The machine's name is to be read from the aisle, on the front side of a case packer's moving arm.
- Free flat area, measured from the arm's mounting face and underside: 110 to 490 mm along, 8 to 140 mm up. Screws, a cable port and the hood's skirt surround it.
- The surface is painted 4 mm steel sheet with electrics behind it.
- The arm starts and stops several times a minute; nothing may rattle or catch a sleeve.
- Bottling hall: splashes, wiping with detergent.
- 40 a year, with the lettering changed for single customers.

With no load to carry, the plate only has to stay flat, legible and clean. Stainless 304, 1 mm thick, stands detergent without paint, and its mass is only about 0.14 kg on a moving arm.

It measures 295 × 60 mm, a long strip for one line of large letters, and leaves room all round within the free area. There are no holes. A bonded plate needs no screws through the arm's wall into the space behind, and it cannot rattle. The corners are rounded to 3 mm so that a cloth or sleeve does not catch. Laser cutting takes the blank straight from sheet, and changed lettering needs no new tool.

A blank strip would tell the aisle nothing, so CASE PACKER stands across the middle in block capitals 30 mm high with 4 mm strokes. At the usual 1/200 of the reading distance, they serve up to 6 m. They are laser-engraved 0.2 mm deep and filled flush with dark enamel, so that no dirt settles in them. Letters follow each other every 22 mm; a customer's name may have 13, spaces included, which take 281 mm of the line.

CAD program (FreeCAD, mm):

```python
"""Arm plate. The origin is the middle of its back, which sits 302 from the arm's mounting face and 54 above its underside; X runs along the arm, Z up, and the lettered face looks to -Y."""

import FreeCAD as App
import Part
from FreeCAD import Vector

# Block capitals; each stroke has its foot's x, z, its head's x, z and its width along X. Other names may need more letters.
LETTER_W, LETTER_H, LETTER_PITCH = 17, 30, 22
STEM, BOWL = (0, 0, 0, 30, 4), (13, 13, 13, 30, 4)
TOP, MIDDLE, BOTTOM = (0, 26, 0, 30, 17), (0, 13, 0, 17, 17), (0, 0, 0, 4, 17)
CAPITALS = {
    " ": [],
    "A": [(0, 0, 6.5, 30, 4), (13, 0, 6.5, 30, 4), (3, 8, 3, 12, 11)],
    "C": [STEM, TOP, BOTTOM, (13, 0, 13, 9, 4), (13, 21, 13, 30, 4)],
    "E": [STEM, TOP, (0, 13, 0, 17, 14), BOTTOM],
    "K": [STEM, (3, 13, 13, 30, 4), (13, 0, 3, 17, 4)],
    "P": [STEM, TOP, MIDDLE, BOWL],
    "R": [STEM, TOP, MIDDLE, BOWL, (13, 0, 6, 15, 4)],
    "S": [TOP, MIDDLE, BOTTOM, (0, 13, 0, 30, 4), (13, 0, 13, 17, 4), (13, 22, 13, 30, 4), (0, 0, 0, 8, 4)],
}


def lettering(text, a, b):
    """One line of capitals, centred, from y = a to b."""
    strokes = []
    for k, letter in enumerate(text):
        left = (k - (len(text) - 1) / 2) * LETTER_PITCH - LETTER_W / 2
        for x0, z0, x1, z1, wide in CAPITALS[letter]:
            corners = [(x0, z0), (x0 + wide, z0), (x1 + wide, z1), (x1, z1), (x0, z0)]
            outline = Part.makePolygon([Vector(left + x, a, z - LETTER_H / 2) for x, z in corners])
            strokes.append(Part.Face(outline).extrude(Vector(0, b - a, 0)))
    return strokes[0].multiFuse(strokes[1:]).removeSplitter()


w = 295
h = 60
name = "CASE PACKER"  # up to 13 letters and spaces

plate = Part.makeBox(w, 1, h, Vector(-w / 2, -1, -h / 2))
plate = plate.makeFillet(3, [e for e in plate.Edges if e.BoundBox.YLength > 0.5])
result = plate.cut(lettering(name, -1, -0.8)).removeSplitter()  # laser-engraved, then filled with dark enamel

Part.show(result)
```
